A short shaft takes a belt's drive into the grease-filled wrist of a robot. 1,000 a year. Datum: outer face of the outer bearing; distances run inward unless marked.

- Outer bearing 8 x 22 x 7 mm, at 0 to 7. Inner bearing 8 x 16 x 5 mm, at 16.5 to 21.5. Both are pressed on.
- Lip seal for a 10 mm shaft, at 8.5 to 12.5.
- Wave generator with an 8 H6 D-bore, flat 3.5 mm from the axis, at 21.5 to 31.5. An M4 screw with a washer pulls it against the inner bearing. It must run true within 0.02 mm.
- Pulley, 8 mm bore with set screw, from 0 to 8.5 outward.
- 6,000 rpm, 0.5 N m peak; belt pull 60 N, 4.5 mm outward.

Running true decides how this shaft is made. Turned alone it would not hold 0.02 mm at the wave generator, so every fit is ground in one holding after turning. That takes a 60° centre in each end, since a plain end and a bare M4 hole give the grinder nothing true to run the shaft on. The outer end has one 3 mm across, and the M4 hole's mouth a 60° countersink 5 mm across, which leaves 6.5 of the 8 mm of thread whole.

From the inner end come the generator's seat, 0.01 mm under 8 mm; the inner journal; a 10 mm land; the outer journal; and the pulley's seat. The journals are 0.005 mm over size for the press fit. The land is the seal's track and also the shoulder for both bearings, so they can't creep toward each other. The shaft enters the fitted seal inner end first, and a square edge on the land can cut the lip. So the land's inner edge has the same taper as the outer one, 0.2 mm deep over 1 mm, and is polished, corners too; 0.8 mm of shoulder is left for the bearing.

C45 can be hardened just under the seal's lip, where grease and grit would wear a groove; the rest stays soft. Strength is no issue: 60 N x (4.5 + 3.5) mm of overhang to the bearing's middle gives 480 N mm, or about 10 MPa in 8 mm.

Each end has a flat 3.5 mm from the axis. The inner end stops 0.5 mm short of the generator's face, so the M4 washer clamps the generator and not the shaft.

The model, in CadQuery:

```python
"""Input shaft. Its z points outward, and z = 0 lies 2.5 mm inward of the brief's datum."""

import math
import cadquery as cq

LEAD = 0.5  # lead-in of bores and pilots
SEAM = 1  # running gap between two links
WRIST_HALF = 31
WRIST_FORK = WRIST_HALF + SEAM
PITCH = {3: 0.5, 4: 0.7, 5: 0.8, 6: 1, 8: 1.25, 10: 1.5}

# strain wave reducer, flat hat unit 17 without input bearings, generator with D-bore 8 H6
R17_DEPTH, R17_TAIL, R17_FACE = 7, 0.5, 12
R17_BORE, R17_SHAFT_M = 8, 4
M100_SHAFT_L = 17  # AC servo motor, short robot build, 100 W
WRIST_LEDGE = 35.5
SHAFT_SUNK = 0.5  # the shaft's inner end stops this far short of the wave generator's face
SHAFT_BEARING = (8, 16, 5)
INPUT_BEARING = (8, 22, 7)
INPUT_SEAL = (10, 18, 4)
INPUT_END, INPUT_SEAT, INPUT_TOP = 22.5, 41.5, 44  # the housing of both bearings, from the wrist's middle: its inner end and both faces of its flange
SHAFT_FLAT = 3.5  # on 8 mm shafts, from the axis
CENTRES, CENTRE_PILOT = (5, 3), (1.25, 3)  # 60 degree centres for grinding: their mouths at the inner and the outer end; the outer one's pilot hole, and its depth from the end
SNUG, K5 = 0.01, 0.005  # play of a ground pilot or interference of a ground housing; interference of a ground k5 journal


def turned(points):
    """A body of revolution about z through corners (radius, z)."""
    return cq.Workplane("XZ").polyline(points).close().revolve(360, (0, 0), (0, 1))


def threads(m, depth):
    """A tapped hole up from z = 0, drilled two pitches deeper than the thread."""
    pitch = PITCH[m]
    core, drilled = round(m - pitch, 1) / 2, depth + 2 * pitch
    return turned([(0, 0), (m / 2, 0), (m / 2, depth), (core, depth), (core, drilled), (0, drilled + 0.36 * core)])


INPUT_LOW, INPUT_HIGH = INPUT_END - INPUT_SEAT, INPUT_TOP - INPUT_SEAT
INPUT_SHOULDERS = (INPUT_LOW + SHAFT_BEARING[2], INPUT_HIGH - INPUT_BEARING[2])
GENERATOR_Z, INPUT_TIP = WRIST_FORK - R17_FACE - R17_DEPTH - R17_TAIL - INPUT_SEAT, WRIST_LEDGE + M100_SHAFT_L - INPUT_SEAT
GENERATOR_THREAD = threads(R17_SHAFT_M, 8).translate((0, 0, GENERATOR_Z + SHAFT_SUNK))


def input_shaft_profile():
    """Seats of wave generator and pulley, then the two journals, and between them the seal's land."""
    end, (low, high) = GENERATOR_Z + SHAFT_SUNK, INPUT_SHOULDERS
    seat, journal, land = (R17_BORE - SNUG) / 2, (INPUT_BEARING[0] + K5) / 2, INPUT_SEAL[0] / 2
    (inner, outer), (pilot, deep), steep = CENTRES, CENTRE_PILOT, math.sqrt(3)  # a 60 degree cone's depth over its radius
    centres = [(inner / 2, end), (0, end + steep * inner / 2), (0, INPUT_TIP - deep), (pilot / 2, INPUT_TIP - deep),
               (pilot / 2, INPUT_TIP - steep * (outer - pilot) / 2), (outer / 2, INPUT_TIP)]
    # the land's inner taper leads the shaft through the seal's lip, and is polished
    outside = [(seat - 0.3, end), (seat, end + 0.3), (seat, INPUT_LOW), (journal, INPUT_LOW + LEAD), (journal, low),
               (land - 0.2, low), (land, low + 1), (land, high - 1), (land - 0.2, high),
               (journal, high), (journal, INPUT_HIGH - LEAD), (seat, INPUT_HIGH), (seat, INPUT_TIP - 0.3), (seat - 0.3, INPUT_TIP)]
    return outside + centres[::-1]


def input_shaft_cuts():
    return (
        cq.Workplane("YZ", origin=(-SHAFT_FLAT, 0, 0))
        .pushPoints([(0, INPUT_LOW - 5.7), (0, INPUT_HIGH + 7)])
        .rect(14, 12)
        .extrude(-1)
    )


result = turned(input_shaft_profile()).cut(GENERATOR_THREAD).cut(input_shaft_cuts())
```
